Close the underside of a sealed motor box that works 5 m under water. Datum: the middle of the box's flat sealing face, z up into the box, in mm.

- Box: flange 296 x 108, room 266 x 78 with corners of 6 radius.
- Sixteen flange holes, 2.8 across and 13 deep, at x = ±23, ±69, ±115 with y = ±49.5, and at (±143.5, ±35).
- Seal: an endless rubber cord 3 thick on a line 273.2 x 85.2 with corners of 9.6 radius, to be squeezed to 2.3.
- Inside, the pump motor's end comes down to z = 2 at the centre. Two leak pins end at z = -1.3, and should stand 1 mm off the floor.
- A drying sachet, 50 x 36 x 14, lies at x = -84 and must stay there, also when the cleaner climbs or is turned over. The drive motor lies across above it, down to z = 12.
- Below, a guard begins at z = -14.
- Pressure 0.5 bar from outside; chlorinated water.
- 30,000 a year, opened only for repair.

Pressure pushes this lid against the box, so the plate has to stay flat more than the screws have to hold. Glass-filled polypropylene, 4 mm thick, sees about 0.75 x 0.05 x 78²/4² = 14 MPa across its short span, with its edges free to turn. Six ribs, 5 mm deep, run across the underside and double its stiffness. They don't lower the peak stress: with one thin rib to each 46 mm of plate, their free edges see about 1750 N mm x 6.7 mm / 490 mm⁴ = 24 MPa in compression. That is about a third of the 70 MPa or so that a coupled grade bears at room temperature. They end at z = -11.3, clear of the guard.

The cord lies between two raised lands, in a groove 3.9 mm wide and 2.3 mm deep. Raising the lands keeps the plate at full thickness under the seal. Pads of the same height at the 16 screws stop the lid at the right squeeze, however hard they are tightened.

A low rim enters the box with 0.2 mm of play on each side and tapers, so the lid finds its place before the screws go in. The floor at z = -2.3 puts the leak pins 1 mm above it. An 8 mm fence holds the sachet sideways; the drive motor, 0.3 mm above the sachet's top, keeps it from climbing out.

Injection moulding makes all of this in a plain two-plate mould.

The part in CadQuery (millimetres):

```python
"""Tub lid."""

import cadquery as cq

CLEAR = {4.2: 4.8, 4: 4.4, 3.5: 4, 2.9: 3.2}
TUB_X = 133
TUB_Y = 39
TUB_R = 6
TUB_FLANGE = 15
TUB_FLANGE_T = 4
FLANGE_SCREWS = [(x, s * 49.5) for x in range(-115, 116, 46) for s in (1, -1)] + [(s * 143.5, t * 35) for s in (1, -1) for t in (1, -1)]
GASKET_OUT = 3.6
GROOVE_W = 3.9
GROOVE_H = 2.3
LID_RIB_H, FLANGE_PAD_D = 5, 8
SACHET_X, SACHET_SIZE = -84, (50, 36, 14)


def rectangle(width, length, z, r, x=0):
    sketch = cq.Sketch().rect(width, length).vertices().fillet(r)
    return cq.Workplane("XY", origin=(x, 0, z)).placeSketch(sketch)


def gasket_line(grow, z):
    out = GASKET_OUT + grow
    return rectangle(2 * (TUB_X + out), 2 * (TUB_Y + out), z, TUB_R + out)


floor, under = -GROOVE_H, -GROOVE_H - TUB_FLANGE_T

plate = rectangle(2 * (TUB_X + TUB_FLANGE), 2 * (TUB_Y + TUB_FLANGE), floor, 8).extrude(-TUB_FLANGE_T, taper=1)

pads = cq.Workplane("XY", origin=(0, 0, floor)).pushPoints(FLANGE_SCREWS).circle(FLANGE_PAD_D / 2).extrude(GROOVE_H)
outer_wall = (
    gasket_line(GROOVE_W / 2 + 2, floor).extrude(GROOVE_H)
    .union(pads)
    .cut(gasket_line(GROOVE_W / 2, floor).extrude(GROOVE_H))
)

inner_wall = (
    gasket_line(-GROOVE_W / 2, floor).extrude(GROOVE_H)
    .union(rectangle(2 * TUB_X - 0.4, 2 * TUB_Y - 0.4, 0, TUB_R - 0.2).extrude(2.5, taper=6))
    .cut(rectangle(2 * TUB_X - 3, 2 * TUB_Y - 3, floor, TUB_R - 1.5).extrude(GROOVE_H + 2.5, taper=-1))
)

ribs = (
    cq.Workplane("XY", origin=(0, 0, under))
    .pushPoints([(x, 0) for x, y in FLANGE_SCREWS[:-4:2]])
    .rect(2.4, 2 * TUB_Y + 8)
    .extrude(-LID_RIB_H, taper=1)
)

# fence round the desiccant
fence = (
    rectangle(SACHET_SIZE[0] + 5, SACHET_SIZE[1] + 5, floor, 6, SACHET_X).extrude(8, taper=1)
    .cut(rectangle(SACHET_SIZE[0] + 0.6, SACHET_SIZE[1] + 0.6, floor, 4, SACHET_X).extrude(8, taper=-1))
)

screw_holes = cq.Workplane("XY").pushPoints(FLANGE_SCREWS).circle(CLEAR[3.5] / 2).extrude(under)

result = plate.union(outer_wall).union(inner_wall).union(ribs).union(fence).cut(screw_holes)
```
